We need the joint between a landing leg and the frame rail of a spraying drone, for the front left and rear right corners: 4,800 a year.

Described at the front left, with x to the left, y to the tail and z up. The datum lies on the rail's flat underside, straight above the centre of the leg's end. The rail spans x = −24 to +16 and has M4 threads at (−16.4, 29), (6.6, 29) and (−17.4, −23).

The leg is a 20 mm tube with a 1.5 mm wall. Its end centre is at z = −9.5. From there each millimetre of leg runs 0.195 left, 0.5 forward and 0.844 down. A 4.2 mm cross hole lies 20 mm from its end, square to the tube, and rises 13 degrees to the left.

A 3 g landing pushes 450 N up the leg. Spray, mud and rinse water reach the joint.

The tube meets the rail at a compound angle, which would be awkward to machine. A moulding in PA6-GF30 takes any angle and does not corrode.

The mould opens along the leg, so the socket and its ribs have 0.6 degrees of draft that way. The socket holds 30 mm of tube. Its bore is 20.1 mm at the seat and widens toward the mouth. Above the seat it narrows to 18.4 mm, and the tube's end pushes on that shoulder: 450 N on 48 mm² is about 9 MPa. Flat pads on both sides take the cross bolt.

The flange, 4 mm thick and 43 × 68 mm over all, lies on a slant against the rail. Three ribs run from the socket to the flange, between its three screws. The screw holes are square to the rail, not to the mould's pull, so they are drilled afterwards in a jig.

The model, in CadQuery:

```python
"""Leg socket B. The origin is the centre of the leg's end, 9.5 mm below the datum on the rail; Z runs up the leg, and X outward along the cross bolt."""

import math
import cadquery as cq

ARM_Z = 476  # height of the arm axes and of the middle of the rails
DRAFT = 1
CLEAR = {3: 3.4, 4: 4.5, 5: 5.5, 6: 6.6}
RAIL_H = 60
RAIL_UNDER = ARM_Z - RAIL_H / 2
SKID_X = 259
SKID_Z = 18
SKID_D = 20
LEG_LEAN = 13
LEG_ANGLE = 60
LEG_CORNER = 384
LEG_L = 496
SOCKET_DEPTH, SOCKET_BOLT, SOCKET_PAD, SOCKET_FLANGE_T = 30, 20, 13.2, 4
SOCKET_FLANGE = [(138, 99, 5), (177, 99, 6), (181, 128, 20), (177, 148, 12), (152, 167, 6), (138, 167, 5)]
SOCKET_SCREWS_XY = [(146, 107), (169, 107), (145, 159)]
SOCKET_RIBS, SOCKET_RIB_T = [(157.5, 102, -10), (141, 145, -14), (157, 162, -27)], 3.2  # end on the flange, and foot on the socket


def sin(degrees):
    return math.sin(math.radians(degrees))


def cos(degrees):
    return math.cos(math.radians(degrees))


def tan(degrees):
    return math.tan(math.radians(degrees))


def place(origin, z=(0, 0, 1), x=None):
    return cq.Location(cq.Plane(cq.Vector(origin), xDir=x, normal=z))


def spot(location, x=0, y=0, z=0):
    return cq.Vector((location * cq.Location(cq.Vector(x, y, z))).toTuple()[0])


def way(location, x=0, y=0, z=0):
    return spot(location, x, y, z) - spot(location)


def outline(points, plane, inset=0):
    """A convex wire on the plane through points (x, y, corner radius), with all its sides moved inward by the inset."""
    wire = cq.Workplane(plane)
    for k, (x, y, r) in enumerate(points):
        here = cq.Vector(x, y)
        back, on = ((cq.Vector(*q[:2]) - here).normalized() for q in (points[k - 1], points[(k + 1) % len(points)]))
        half = math.degrees(back.getAngle(on)) / 2
        inward = (back + on).normalized()
        here = here + inward * (inset / sin(half))
        start, end = here + back * (r / tan(half)), here + on * (r / tan(half))
        middle = here + inward * (r / sin(half) - r)
        wire = wire.lineTo(start.x, start.y) if k else wire.moveTo(start.x, start.y)
        wire = wire.threePointArc((middle.x, middle.y), (end.x, end.y))
    return wire.close().val()


def turned(profile):
    """Revolves a profile of (radius, height) about Z."""
    return cq.Workplane("XZ").polyline(profile).close().revolve(360, (0, 0), (0, 1))


def boss(d, z0, z1, draft=0):
    """A round boss or hole, d across at z0, that narrows toward z1."""
    return turned([(0, z0), (d / 2, z0), (d / 2 - abs(z1 - z0) * tan(draft), z1), (0, z1)])


def hole(at, along, d, depth):
    return dict(at=at, along=along, d=d, depth=depth)


def drill(part, holes):
    """Cuts drilled holes; a depth counts to the drill's point."""
    for h in holes:
        r = h["d"] / 2
        tool = turned([(0, -0.4), (r, -0.4), (r, h["depth"] - r * tan(31)), (0, h["depth"])])
        part = part.cut(cq.Workplane(obj=tool.val().moved(place(h["at"], h["along"]))))
    return part


def bow_place(sx):
    """The middle of a skid: X along it, Y up the plane of its legs."""
    return place((sx * SKID_X, 0, SKID_Z), (sx * cos(LEG_LEAN), 0, sin(LEG_LEAN)), (0, sx, 0))


def leg_place(sx, sy, up):
    """A place on a leg, Z up the leg and X square to its bow."""
    bow = bow_place(sx)
    return place(spot(bow, sx * sy * (LEG_CORNER - up * cos(LEG_ANGLE)), up * sin(LEG_ANGLE)), way(bow, -sx * sy * cos(LEG_ANGLE), sin(LEG_ANGLE)), way(bow, z=1))


UNDER_RAIL = leg_place(1, 1, LEG_L).inverse * cq.Location(cq.Vector(0, 0, RAIL_UNDER))  # the rail's underside, seen from the top of the rear left leg
SOCKET_HOLES = [hole(spot(UNDER_RAIL, x, y), way(UNDER_RAIL, z=-1), CLEAR[4], SOCKET_FLANGE_T + 2) for x, y in SOCKET_SCREWS_XY] + [hole((-SOCKET_PAD, 0, -SOCKET_BOLT), (1, 0, 0), 4.2, 2 * SOCKET_PAD + 3)]


def make_leg_socket_a(raw=False):
    """Rear left and front right: Z runs up the leg, and the ribbed flange lies on a slant under the rail."""
    socket = boss(25.2, -SOCKET_DEPTH, 25, -0.6)

    # the pads and ribs narrow downward from z = 25
    pad = SOCKET_PAD + (25 + SOCKET_BOLT - 4) * tan(0.6)
    pads = (
        cq.Workplane("XY")
        .placeSketch(cq.Sketch().rect(2 * pad, 10).vertices().fillet(1.5))
        .extrude(25 + SOCKET_DEPTH, taper=0.6)
        .rotate((0, 0, 0), (1, 0, 0), 180)
        .translate((0, 0, 25))
    )
    socket = socket.union(pads)
    for x, y, foot in SOCKET_RIBS:
        tip = spot(UNDER_RAIL, x, y, -SOCKET_FLANGE_T / 2)
        toward, reach = math.degrees(math.atan2(tip.y, tip.x)), math.hypot(tip.x, tip.y)
        side = (
            cq.Workplane("XZ")
            .polyline([(11, 25), (reach, 25), (reach, tip.z), (11, foot)])
            .close()
            .extrude(5, both=True)
        )
        rib = (
            cq.Workplane("XY")
            .moveTo((10 + reach + 1) / 2, 0)
            .rect(reach + 1 - 10, SOCKET_RIB_T)
            .extrude(25 + SOCKET_DEPTH, taper=0.6)
            .rotate((0, 0, 0), (1, 0, 0), 180)
            .translate((0, 0, 25))
            .intersect(side)
            .rotate((0, 0, 0), (0, 0, 1), toward)
        )
        socket = socket.union(rib)

    # nothing stands above the rail's underside
    rail = cq.Workplane(cq.Plane(UNDER_RAIL)).moveTo(160, 135).rect(200, 200).extrude(100)
    socket = socket.cut(rail)

    top = outline(SOCKET_FLANGE, cq.Plane(UNDER_RAIL))
    drop = cq.Location(cq.Vector(0, 0, -SOCKET_FLANGE_T / way(UNDER_RAIL, z=1).z))
    under = outline(SOCKET_FLANGE, cq.Plane(drop * UNDER_RAIL), 0.15)
    socket = socket.union(cq.Workplane(obj=cq.Solid.makeLoft([under, top])))

    socket = socket.cut(boss(SKID_D + 0.1, 0, -SOCKET_DEPTH, -0.6))
    socket = socket.cut(boss(SKID_D - 1.6, 0, 30, -DRAFT))
    if not raw:
        socket = drill(socket, SOCKET_HOLES)
    return socket


raw = False

result = make_leg_socket_a(raw).mirror("XZ")
```
